The lower end of a router's vertical ram needs a face to carry the swivelling head.

- The ram is a steel tube, 280 mm square outside with an 8 mm wall and 16 mm corner radii. Welding may leave it 2 mm out of true.
- The head has a round flange of 250 mm, with a centring spigot 190 mm in diameter and 5 mm high.
- Eight M10 screws on a 220 mm circle, the first 22.5° from the tube's side, reach 15 mm into this part.
- The head's drive stands up into the tube. It is 116 mm in diameter there, and its cable socket reaches 87 mm from the axis.
- A cutting force of 1 kN acts 640 mm below the face, in any direction.
- The face must be square to the ram's guides, and the spigot must locate without play that can be felt.

Twelve a year; dust and chips.

Squareness to the guides can only be made after welding, so the plate is cut with metal to spare. It is laser-cut from 25 mm S235 with a rough bore, welded to the tube, and then faced to 21 mm and bored in one set-up from the ram's guide plate. The 4 mm removed covers the 2 mm of distortion.

The outline repeats the tube's 280 mm square and its corners. The 190 mm bore does two jobs: it centres the spigot and lets the drive pass into the ram, with 8 mm to spare at the socket. A 0.5 mm chamfer leads the spigot in.

The M10 threads go right through, which gives more than the 15 mm used. They keep 10 mm of metal to the bore and lie inside the tube's wall. The 640 N m moment loads the worst screw with 2 × 640 / (8 × 0.11) = 1.5 kN, little for an M10.

The part in build123d (millimetres):

```python
"""Ram foot, drawn upside down: the tube is welded on at z = 0, and the head's face is on top, at z = 21."""

from math import cos, radians, sin
from build123d import *

RIGHT = (1, 0, 0)
REAR = (0, 1, 0)
UP = (0, 0, 1)
PLATE_T = 25
SEAT_STOCK = 4
SEAT_T = PLATE_T - SEAT_STOCK
LEAD_IN = 0.5
RAM = 280
RAM_WALL = 8
RAM_FOOT_T = SEAT_T
COLLAR_SPIGOT = 190
COLLAR_PCD = 220


def at(x=0, y=0, z=0, up=UP, along=None):
    """A place whose own z points along up and whose own x points along along."""
    return Location(Plane((x, y, z), x_dir=along or (REAR if abs(up[0]) == 1 else RIGHT), z_dir=up))


def bolt_circle(d, count, start=0):
    return [(d / 2 * cos(radians(start + 360 * k / count)), d / 2 * sin(radians(start + 360 * k / count))) for k in range(count)]


def on(z, points):
    return [(x, y, z) for x, y in points]


def holes(d, depth, mouths, face=UP):
    """Holes that start at mouths, on a face that looks along face."""
    with Locations(*[at(*m, up=face) for m in mouths]):
        Cylinder(d / 2, depth, align=(Align.CENTER, Align.CENTER, Align.MAX), mode=Mode.SUBTRACT)


def rectangle(w, h, r=0, x=0, y=0):
    with BuildSketch(mode=Mode.PRIVATE) as sketch:
        with Locations((x, y)):
            RectangleRounded(w, h, r) if r else Rectangle(w, h)
    return sketch.sketch


with BuildPart() as part:
    extrude(rectangle(RAM, RAM, 2 * RAM_WALL), RAM_FOOT_T)
    Hole(COLLAR_SPIGOT / 2)
    chamfer(part.faces().sort_by(Axis.Z)[-1].inner_wires()[0].edges(), LEAD_IN)
    holes(10, RAM_FOOT_T, on(RAM_FOOT_T, bolt_circle(COLLAR_PCD, 8, 22.5)))

result = part.part
```
